Please design the driven rear axle of a toy truck. Everything is measured along it from the truck's centre line, + to the right.

- Wheels press on at both ends, x 78 to 96, in 4.92 mm bores; further in, their bores clear 6 mm. Each carries up to 60 N at x 83.
- Plain bearings, 6.2 mm bore, from 36 to 55 on each side.
- A clutch hub with a 6.12 mm bore grips from 8.5 to 16. It must transmit 0.2 N m and may not move past 16. It is slid on from the − end.
- A loose collar, 6.2 mm bore, follows it. A spring pushes the collar toward − with 13 N, and it must be held at x −4.5.
- Gearbox walls stand at −6 and +18.

Indoor use, some damp. 100,000 a year.

Bending decides the diameter: 60 N × 28 mm, from the wheel's middle to the bearing's end, is 1,680 N mm along the whole middle. The collar is held by an E-clip in a groove. On a 6 mm axle the groove leaves 5 mm and 137 MPa, which mild steel takes easily. On a 5 mm axle it would leave 4 mm and 267 MPa, too close to yield.

So the axle is 6 mm between the wheels and steps down to 5 mm from x 76, where the hubs grip. A raised seat of 6.2 mm from 8.5 to 16 holds the clutch hub, which slides freely over the rest. Behind it an 8 mm shoulder stops the hub, and its far face at 17.55 leaves 0.45 mm to the gearbox wall.

Cold heading forms all these steps from wire without chips, which pays at this volume. The clip's groove is cut afterwards, knurls are rolled on the three gripping seats, and zinc plating keeps off rust.

CAD program (build123d, mm):

```python
"""Drive axle, drawn upright: z here is x in the brief."""

import math
from build123d import *

LAND = 7.5
AXLE_D = 5
AXLE_HALF = 96
DRIVE_D = 6
DRIVE_STEP = 76
GEAR_FLOAT = 0.45
CHAMBER = (-6, 18, 152, 237)
CLUTCH_ENDS, CLUTCH_SEAT_D, DRIVE_SHOULDER_D = (3, 16), 6.2, 8  # the hub slides along the plain axle, and grips only on its raised knurl
CLIP_FACE = -4.5
CLIP_GROOVE_D = 5
CLIP_GROOVE = 0.74
HUB_ENDS = (CHAMBER[0] + GEAR_FLOAT, CHAMBER[1] - GEAR_FLOAT)
CUT = Mode.SUBTRACT


def outline(*corners, inset=0):
    """A face through corners (x, y) or (x, y, radius), its edges moved inward by inset."""
    points, radii = [Vector(*c[:2]) for c in corners], [c[2] if len(c) > 2 else 0 for c in corners]
    if sum(a.cross(b).Z for a, b in zip(points, points[1:] + points[:1])) < 0:
        points, radii = points[::-1], radii[::-1]
    runs = []
    for k, (point, radius) in enumerate(zip(points, radii)):
        come, go = (point - points[k - 1]).normalized(), (points[(k + 1) % len(points)] - point).normalized()
        turn = math.atan2(come.cross(go).Z, come.dot(go))
        inward = Vector(0, 0, 1).cross(come + go).normalized()
        point += inward * (inset / math.cos(turn / 2))
        radius = max(radius - math.copysign(1, turn) * inset, 0) if radius else 0
        leg, rise = radius * abs(math.tan(turn / 2)), radius * (1 / math.cos(turn / 2) - 1)
        runs.append([point - come * leg, point + inward * math.copysign(rise, turn), point + go * leg] if radius else [point])
    edges = []
    for run, following in zip(runs, runs[1:] + runs[:1]):
        if len(run) > 1:
            edges.append(Edge.make_three_point_arc(*run))
        if (run[-1] - following[0]).length > 1e-6:
            edges.append(Edge.make_line(run[-1], following[0]))
    return Face(Wire(edges))


def spin(*corners, mode=Mode.ADD, on=Plane.XY, inset=0):
    """Revolves a profile (radius, height) about the plane's normal."""
    with BuildPart(mode=Mode.PRIVATE) as feature:
        revolve(Plane.XZ.location * outline(*corners, inset=inset), Axis.Z)
    add(on.location * feature.part, mode=mode)


def drive_axle_profile():
    """Half section (radius, x): wheel seats, journals, the raised seat of the clutch hub and its shoulder."""
    seat, journal, knurl, shoulder = AXLE_D / 2, DRIVE_D / 2, CLUTCH_SEAT_D / 2, DRIVE_SHOULDER_D / 2
    end = [(journal, DRIVE_STEP), (seat, DRIVE_STEP + 1.2), (seat, AXLE_HALF - 0.4), (seat - 0.4, AXLE_HALF), (0, AXLE_HALF)]
    start, stop = CLUTCH_ENDS[1] - LAND, CLUTCH_ENDS[1]
    middle = [(journal, start - 0.4), (knurl, start), (knurl, stop), (shoulder, stop), (shoulder, HUB_ENDS[1]), (journal, HUB_ENDS[1])]
    return [(r, -x) for r, x in end[::-1]] + middle + end


with BuildPart() as axle:
    spin(*drive_axle_profile())
    spin((CLIP_GROOVE_D / 2, CLIP_FACE), (DRIVE_D, CLIP_FACE), (DRIVE_D, CLIP_FACE - CLIP_GROOVE), (CLIP_GROOVE_D / 2, CLIP_FACE - CLIP_GROOVE), mode=CUT)

result = axle.part
```
